On an outdoor car charger this part stays on the wall, holding mains cables and terminals; the electronics module and cover hang on it. Datum: centre of the charger's foot at the wall, 9.5 below this part's bottom wall; x across, y up, z out, in mm.

Wall: four 4.8 screws, x ±62.5, y 50 and 210.
Terminals: five, 11.1 × 23 × 17.5, pitch 17.5, feet at y 113.5 (earth, leftmost, 116).
Terminal housing screws: 2.9, x ±49, y 142.
Module: five lugs a side, 10 long, x 72 to 76, z 27.2 to 30.2, centred y 81 to 179, sliding down 12 to seat; its strike, on the right out to x 77.4, ends at y 203.8.
Cables: 25 holes at z 19.5, x 0 and ±34 above, x 0 below.
Cable saddles: 3.5 screws, seats at z 18.5; x ±17 and ±51 at y 229, x ±17 at y 56.
Cover: top slots 15 wide, x ±35, z 100; M3 screw from below, z 40.5; snap windows 7 wide in its skirt below, x ±28.5, z 10 to 15.
Padlock: 4 shackle, through this part and the module's prong beside it, x −59.3 to −55.9, y 231.5, z 34.
Settings tag: 25 round, stuck on at x −42, y 62, z 25.

Each lowest lug pulls outward with 90 N; 180 N pushes down. Rain, −30 to 40 °C, live terminals. 100,000 a year.

Live terminals sit on it and it takes snaps in the cold, so it is flame-retardant PC, injection moulded with 2.5 mm walls.

The module slides down to seat, so hooks reach 3.8 mm over each lug. They are closed below, which takes the 180 N. Windows behind them let the mould's halves form their undersides without slides. A tongue 8 mm wide and 1.6 mm thick is the catch: its tooth overlaps the strike by 2 mm, and riding over it strains the root by 1.5 × 1.6 × 2 / 16² = 1.9%, which PC stands briefly.

Low nests with 0.2 mm play a side locate the terminals. Feet hold the floor 3 mm off the wall, and ten slots near the bottom drain the bay. Two teeth at the top carry the cover, and a boss below takes an insert for its screw.

The model, in FreeCAD:

```python
"""Backplate. Only its vents and their ribs are seen."""

import FreeCAD as App
import Part
from FreeCAD import Vector
from math import cos, radians, sin, tan

HEIGHT, WIDTH, DEPTH = 256, 193, 106
WALL, GAP, DRAFT, DEEP_DRAFT, RIB_DRAFT = 2.5, 0.3, 1, 1.5, 0.6
SHUT_OFF = 3  # lean of the faces on which a mould's halves meet
CLEAR_29 = 3.2
PILOT_35 = 2.8
CREASE_TOP, CREASE_FOOT = Vector(62.5, HEIGHT, DEPTH), Vector(17.5, 49, DEPTH)
FACET_SLOPE = 35
FACET = Vector(1, 0, -tan(radians(FACET_SLOPE))).cross(CREASE_TOP - CREASE_FOOT).normalize()
OUTLINE = [(64, -15, 0), (WIDTH / 2, 65, 55), (WIDTH / 2, 246.5, 19), (CREASE_TOP.x, HEIGHT, 0)]
VEE_APEX = -6
VEE_ANGLE = 32.5
KEEL_R = 46
CHEEK_R = 39
TOOTH_X = 35
TOOTH_W = 14
TOOTH_Z = 100
LOCK_SCREW_Y = 3.9
LOCK_SCREW_Z = 40.5
SNAP_X = 28.5
SNAP_W = 5
SNAP_Z = 10
BARB = [(6, -1.4), (2.4, 0.7), (2.4, 2), (6, 6)]  # above the keel's line and SNAP_Z; it stands 0.7 into the skirt
FOOT_H, FLOOR, DECK, FLARE, RIM = 3, 5.5, 27, 8, WALL + GAP
BAY_X, BAY_TOP, BAY_FOOT, TAB_Z = 71, 240, 9.5, 45
WALL_HOLES = [(x, y) for x in (-62.5, 62.5) for y in (50, 210)]  # 125 x 160
VENT_PITCH = 24.5
RIB_Y = [88 + k * VENT_PITCH for k in range(5)]
VENT = [(85.3, 2.8), (89, 2), (89, 17), (85.3, 13.5)]  # above each rib
VENT_MOUTH = [(82.7, 3.2), (89.2, 1.8), (89.2, 19.2), (82.7, 13)]
LUG_Y = [y - 7 for y in RIB_Y]
LUG_X = 76
LUG_L = 10
LUG_T = 3
STRIKE_Y = 201.5
STRIKE_L = 4.5
FIN_Z = 40.5
PADLOCK_X, PADLOCK_Y, PADLOCK_Z, PADLOCK_D = -59.5, 231.5, 34, 5.2  # for a 4 shackle on a padlock 56 tall
CATCH_X, CATCH_W, CATCH_ROOT, CATCH_TIP, CATCH_T, CATCH_H, BUTTON_H = 77, 8, 188, 208, 1.6, 2.2, 12
ENTRY_D, ENTRY_Z, ENTRY_PITCH = 25, 19.5, 34  # cables of 8 to 22
SADDLE_Y = 229
LOWER_SADDLE_Y = 56
SADDLE_Z = 18.5
BED_Z = 7
TAG, TAG_Z, MIDDLE_FOOT = (-42, 62), 25, (0, 106)
POLES, POLE_PITCH, PIN_Y, EARTH_LEAD = ["PE", "N", "L1", "L2", "L3"], 17.5, 154, 2.5
PINS = [((k - 2) * POLE_PITCH, PIN_Y) for k in range(5)]
TERMINAL_W = 11.112
TERMINAL_L = 23
CLIP_Y = 22
CLIP_SEAT = 18.5
TERMINALS = [(x, y - CLIP_SEAT - CLIP_Y + EARTH_LEAD * (pole == "PE")) for pole, (x, y) in zip(POLES, PINS)]
HOUSING_Y = PIN_Y - 12
HOUSING_SCREWS = [(-49, HOUSING_Y), (49, HOUSING_Y)]
BACK = DECK + 0.2
MODULE_X = 72


def both(half):
    return half + [(-x, y, r) for x, y, r in reversed(half)]


def mirrored(shape):
    return shape.mirror(Vector(0, 0, 0), Vector(1, 0, 0))


def rounded(corners, inset, z):
    """A counterclockwise outline at height z, its sides moved inward by inset."""
    paths = []
    for k, (x, y, r) in enumerate(corners):
        corner = Vector(x, y, z)
        last, following = corners[k - 1], corners[(k + 1) % len(corners)]
        before = (corner - Vector(last[0], last[1], z)).normalize()
        after = (Vector(following[0], following[1], z) - corner).normalize()
        inward = Vector(-before.y - after.y, before.x + after.x, 0) * (1 / (1 + before.dot(after)))
        corner = corner + inward * inset
        if r:
            r = r - inset
            reach = r * tan(before.getAngle(after) / 2)
            paths.append([corner - before * reach, corner + inward * (r - r / inward.Length), corner + after * reach])
        else:
            paths.append([corner])
    edges = []
    for k, path in enumerate(paths):
        edges.append(Part.makeLine(paths[k - 1][-1], path[0]))
        if len(path) == 3:
            edges.append(Part.Arc(*path).toShape())
    return Part.Wire(edges)


def post(points, d, z0, z1):
    """Drafted bosses or cored holes, d across at z0 and narrowing toward z1."""
    h = abs(z1 - z0)
    return [Part.makeCone(d / 2, d / 2 - h * tan(radians(RIB_DRAFT)), h, Vector(x, y, z0), Vector(0, 0, z1 - z0)) for x, y in points]


def bore(points, d, z0, z1):
    return [Part.makeCylinder(d / 2, z1 - z0, Vector(x, y, z0)) for x, y in points]


def pad(x0, x1, y0, y1, z0, z1, pair=False, taper=DRAFT, r=0, places=((0, 0),)):
    """A drafted rib or pocket that narrows from z0 toward z1, with edges of radius r; a pair has its mirror image on the left."""
    a, b, h = (x1 - x0) / 2, (y1 - y0) / 2, abs(z1 - z0)
    lean = h * tan(radians(taper))
    block = Part.makeWedge(-a, 0, -b, lean - b, lean - a, a, h, b, b - lean, a - lean)
    block.rotate(Vector(0, 0, 0), Vector(1, 0, 0), 90 if z1 > z0 else -90)
    if r:
        block = block.makeFillet(r, [e for e in block.Edges if abs(e.CenterOfMass.z) > 0.01])
    middle = (x0 + x1) / 2
    middles = [middle, -middle] if pair else [middle]
    return [block.translated(Vector(x + m, y + (y0 + y1) / 2, z0)) for x, y in places for m in middles]


def square_edges(part):
    """The edges at which the skin turns by more than 60 degrees."""
    edges = []
    for edge in part.Edges:
        if edge.Degenerated:
            continue
        middle = edge.valueAt((edge.FirstParameter + edge.LastParameter) / 2)
        normals = [face.normalAt(*face.Surface.parameter(middle)) for face in part.ancestorsOfType(edge, Part.Face)]
        if abs(normals[0].dot(normals[-1])) < cos(radians(60)):
            edges.append(edge)
    return edges


def rows(heights):
    return [(0, y) for y in heights]


def vee(x):
    return VEE_APEX + abs(x) * tan(radians(VEE_ANGLE))


def shield(inset):
    """Solids whose common part lies so far under the cover's face: front with keel, and the facets with their cheeks."""
    lean = radians(VEE_ANGLE)
    front = Part.makeBox(240, 290, DEPTH - inset, Vector(-120, 0, 0))
    keel_r = KEEL_R - inset
    keel = Part.makeCone(keel_r, keel_r - DEPTH * tan(radians(DEEP_DRAFT)), DEPTH, Vector(0, VEE_APEX + KEEL_R / cos(lean), 0))
    front = front.cut(Part.makeBox(40, 20, DEPTH, Vector(-20, 0, 0)).cut(keel))  # it only rounds the foot

    # the facet and the drafted side of the vee meet in a crease, which the cheek rounds
    side = Vector(sin(lean), -cos(lean), tan(radians(DEEP_DRAFT))).normalize()
    apex = Vector(0, VEE_APEX + inset / cos(lean), 0)
    along = FACET.cross(side)
    crease = side.cross(along) * (FACET.dot(CREASE_TOP) - inset) + along.cross(FACET) * side.dot(apex)
    crease = crease * (1 / along.dot(along))
    along.normalize()
    crease = crease - along * 300
    over, down = FACET.cross(along), along.cross(side)
    r = CHEEK_R - inset
    reach = r * tan(FACET.getAngle(side) / 2)
    outward = FACET + side
    centre = crease - outward * (r / (1 + FACET.dot(side)))
    start, end = crease + over * reach, crease + down * reach
    arc = Part.Arc(start, centre + outward * (r / outward.Length), end).toShape()
    rest = Part.makePolygon([end, crease + down * 400, crease + (over + down) * 400, crease + over * 400, start])
    cheek = Part.Face(Part.Wire([arc] + rest.Edges)).extrude(along * 600)
    return [front, cheek, mirrored(cheek)]


def flared(inset):
    """Top, shoulders and sides, which draw in toward the wall."""
    knee = (DEPTH - DECK - 1) * tan(radians(DRAFT))
    sections = ((0, knee + FLARE), (DECK + 1, knee), (DEPTH + 1, 0))
    return Part.makeLoft([rounded(both(OUTLINE), inset + more, z) for z, more in sections], True, True)


def tub(inset):
    """The backplate's outside (inset 0) or its room (inset WALL), before the rim is cut to the cover."""
    foot_x = (BAY_FOOT - VEE_APEX - 5.3) / tan(radians(VEE_ANGLE))
    outline = both([(foot_x, BAY_FOOT, 0), (115, vee(115) + 5.3, 0), (115, 280, 0)])
    body = Part.makeLoft([rounded(outline, inset + (ENTRY_Z - z) * tan(radians(DRAFT)), z) for z in (FOOT_H + inset, DEPTH)], True, True)
    body = body.common(flared(RIM + inset))
    if not inset:  # the lower grommet keeps its flat seat
        body = body.makeFillet(1.5 * WALL, [e for e in body.Edges if e.CenterOfMass.z < FOOT_H + 0.1 and e.CenterOfMass.y > BAY_FOOT + 1])
    # recess for the entries
    recess = pad(-52 - inset, 52 + inset, BAY_TOP - inset - ENTRY_Z * tan(radians(DRAFT)), 270, 0, 39 + inset, r=WALL / 2 + inset)
    # ribbed pockets behind the side decks
    pockets = pad(BAY_X - 0.4 - inset, 110, 0.8 - VENT_PITCH - inset, inset - 0.8 + len(RIB_Y) * VENT_PITCH * bool(inset), 0, DECK - WALL + inset,
                  pair=True, r=WALL / 2, places=rows(RIB_Y[:1] if inset else [*RIB_Y, RIB_Y[-1] + VENT_PITCH]))
    pedestal = post([TAG], 23 + 2 * inset, 0, TAG_Z - WALL + inset)[0]  # pedestal for the tag
    pedestal = pedestal.makeFillet(WALL / 2, [max(pedestal.Edges, key=lambda e: e.CenterOfMass.z)])
    body = body.cut([*recess, *pockets, pedestal])
    if inset:
        body = body.makeFillet(WALL / 2, [e for e in square_edges(body) if e.CenterOfMass.z < DEPTH / 2])
        body = body.cut(pad(PADLOCK_X - 4.5, PADLOCK_X, PADLOCK_Y - 7, PADLOCK_Y + 10, FOOT_H, PADLOCK_Z + 9.5))  # padlock staple
    return body


def rim_steps():
    """The lower wall steps down for the module."""
    return [*pad(-40, 40, -40, 70, DEPTH, TAB_Z, taper=SHUT_OFF),
            *pad(15, 85, -40, 70, DEPTH, DECK, pair=True, taper=SHUT_OFF)]


def hook_room():
    """The room under the ten hooks, cored from behind."""
    return pad(BAY_X + 0.4, LUG_X + 0.7, -LUG_L / 2 - 0.3, LUG_L / 2 - 0.6, DECK - WALL - 1, BACK + LUG_T + 0.2,
               pair=True, taper=SHUT_OFF, places=rows(LUG_Y))


def staple_slot():
    return pad(PADLOCK_X - 6, PADLOCK_X + 1.5, PADLOCK_Y - 4.2, PADLOCK_Y + 4.2, 0, PADLOCK_Z + PADLOCK_D / 2, taper=SHUT_OFF)


def catch_relief():
    return pad(CATCH_X - CATCH_W / 2 - 0.6, CATCH_X + CATCH_W / 2 + 0.6, CATCH_ROOT + 0.3, CATCH_TIP + 0.6, DECK - WALL - 1, DECK - CATCH_T, taper=SHUT_OFF)


def drain(x, y, length, width):
    """A slot along y through the floor."""
    r = width / 2
    y0, y1 = y - length / 2 + r, y + length / 2 - r
    wire = Part.Wire([
        Part.makeLine(Vector(x + r, y0, FLOOR), Vector(x + r, y1, FLOOR)),
        Part.Arc(Vector(x + r, y1, FLOOR), Vector(x, y1 + r, FLOOR), Vector(x - r, y1, FLOOR)).toShape(),
        Part.makeLine(Vector(x - r, y1, FLOOR), Vector(x - r, y0, FLOOR)),
        Part.Arc(Vector(x - r, y0, FLOOR), Vector(x, y0 - r, FLOOR), Vector(x + r, y0, FLOOR)).toShape(),
    ])
    return Part.Face(wire).extrude(Vector(0, 0, -WALL))


ENTRIES = [*((k * ENTRY_PITCH, BAY_TOP) for k in (-1, 1, 0)), (0, BAY_FOOT)]

vent = Part.makeLoft([
    Part.makePolygon([Vector(x, y, z) for x, y in corners + corners[:1]])
    for z, corners in ((DECK - WALL - 1, VENT), (DECK - WALL, VENT), (DECK, VENT_MOUTH), (DECK + 0.8, VENT_MOUTH))
], True, True)
vents = [vent, mirrored(vent)]

# the cover's skirt snaps over the barbs
snap = SNAP_X - SNAP_W / 2
barb = Part.Face(Part.makePolygon([Vector(snap, vee(snap) + y, SNAP_Z + z) for y, z in BARB + BARB[:1]]))
barb = barb.extrude(Vector(SNAP_W, SNAP_W * tan(radians(VEE_ANGLE)), 0))
barbs = [barb, mirrored(barb)]

tooth = STRIKE_Y + STRIKE_L / 2 + GAP

plate = tub(0).cut(tub(WALL))
plate = plate.cut(rim_steps())
for limit in shield(RIM):
    plate = plate.common(limit)
plate = plate.fuse([
    *barbs,
    *pad(TOOTH_X - TOOTH_W / 2, TOOTH_X + TOOTH_W / 2, HEIGHT - RIM - 1, HEIGHT - 0.8, DEPTH - RIM, TOOTH_Z, pair=True),
])
plate = plate.cut([each.translated(Vector(0, y, 0)) for y in RIB_Y for each in vents])
plate = plate.fuse(pad(LUG_X + 1, 91, -0.4, 1.2, DECK, DECK + 5, pair=True, places=rows(RIB_Y)))

# hooks, closed below; their fins keep the pins from the contacts unless the lugs go under
plate = plate.fuse([
    *pad(MODULE_X + 0.2, LUG_X + 3.5, -LUG_L / 2 - 2, LUG_L / 2 - 1.5, DECK, BACK + LUG_T + 3, pair=True, places=rows(LUG_Y)),
    *pad(MODULE_X + 0.6, LUG_X + 1, LUG_L / 2 - 3.8, LUG_L / 2 - 1.8, BACK + LUG_T + 3, FIN_Z, pair=True, places=rows(LUG_Y)),
])
plate = plate.cut(hook_room())

# sprung catch, whose tooth stands above the module's strike
slit = Part.makeBox(CATCH_W + 2.4, CATCH_TIP - CATCH_ROOT + 1.1, 1.5 * WALL, Vector(CATCH_X - CATCH_W / 2 - 1.2, CATCH_ROOT, DECK - 1.5 * WALL))
slit = slit.cut(Part.makeBox(CATCH_W, CATCH_TIP - CATCH_ROOT, 1.5 * WALL, Vector(CATCH_X - CATCH_W / 2, CATCH_ROOT, DECK - 1.5 * WALL)))
plate = plate.cut(slit)
plate = plate.cut(catch_relief())
plate = plate.cut(staple_slot())
profile = [(tooth, DECK), (CATCH_TIP, DECK), (tooth + 0.8, DECK + CATCH_H), (tooth, DECK + CATCH_H), (tooth, DECK)]
catch = Part.Face(Part.makePolygon([Vector(CATCH_X - CATCH_W / 2, y, z) for y, z in profile])).extrude(Vector(CATCH_W - 2, 0, 0))
plate = plate.fuse([
    catch,
    *pad(CATCH_X + 1, CATCH_X + CATCH_W / 2, tooth - 1, CATCH_TIP, DECK, DECK + BUTTON_H),  # release button
])

plate = plate.cut([drain(s * x, vee(x) + 17, 12, 2.4) for s in (-1, 1) for x in range(24, 54, 6)])  # drain grilles
plate = plate.fuse([
    *pad(12.5, 14.1, 22, 48, FLOOR, FLOOR + 6, pair=True),  # cable channel
    *post(WALL_HOLES, 11, FOOT_H + 1, 0),
])
plate = plate.cut(post(WALL_HOLES, 5.6, 0, FLOOR))
plate = plate.fuse(post([MIDDLE_FOOT], 4.5, FOOT_H, 0))
plate = plate.cut(bore(HOUSING_SCREWS, CLEAR_29, FOOT_H, FLOOR))

# nests
plate = plate.fuse(pad(-TERMINAL_W / 2 - 1.6, TERMINAL_W / 2 + 1.6, -1.6, TERMINAL_L + 1.6, FLOOR, FLOOR + 2.5, places=TERMINALS))
plate = plate.cut(pad(-TERMINAL_W / 2 - 0.2, TERMINAL_W / 2 + 0.2, -0.25, TERMINAL_L + 0.25, FLOOR + 2.5, FLOOR, places=TERMINALS))

for count, y in ((4, SADDLE_Y), (2, LOWER_SADDLE_Y)):  # cable beds and saddle bosses
    bosses = [((k - (count - 1) / 2) * ENTRY_PITCH, y) for k in range(count)]
    plate = plate.fuse([
        *pad(bosses[0][0], bosses[-1][0], -0.9, 0.9, FLOOR, BED_Z, places=rows((y - 2, y + 2))),
        *post(bosses, 7.6, FLOOR, SADDLE_Z),
        *post(bosses, 7.6, FOOT_H, 0),
    ])
    plate = plate.cut(post(bosses, PILOT_35 + 0.1, SADDLE_Z, 0))

# boss for the cover screw's insert
boss_l = BAY_FOOT + 1 - LOCK_SCREW_Y - WALL
plate = plate.fuse(Part.makeCone(4, 4 - boss_l * tan(radians(RIB_DRAFT)), boss_l, Vector(0, BAY_FOOT + 1, LOCK_SCREW_Z), Vector(0, -1, 0)))
plate = plate.cut(Part.makeCylinder(2, 10, Vector(0, BAY_FOOT + 1 - 6, LOCK_SCREW_Z), Vector(0, 1, 0)))
plate = plate.cut([Part.makeCylinder(ENTRY_D / 2, 7, Vector(x, y - 3.5, ENTRY_Z), Vector(0, 1, 0)) for x, y in ENTRIES])

result = plate.removeSplitter()
Part.show(result)
```
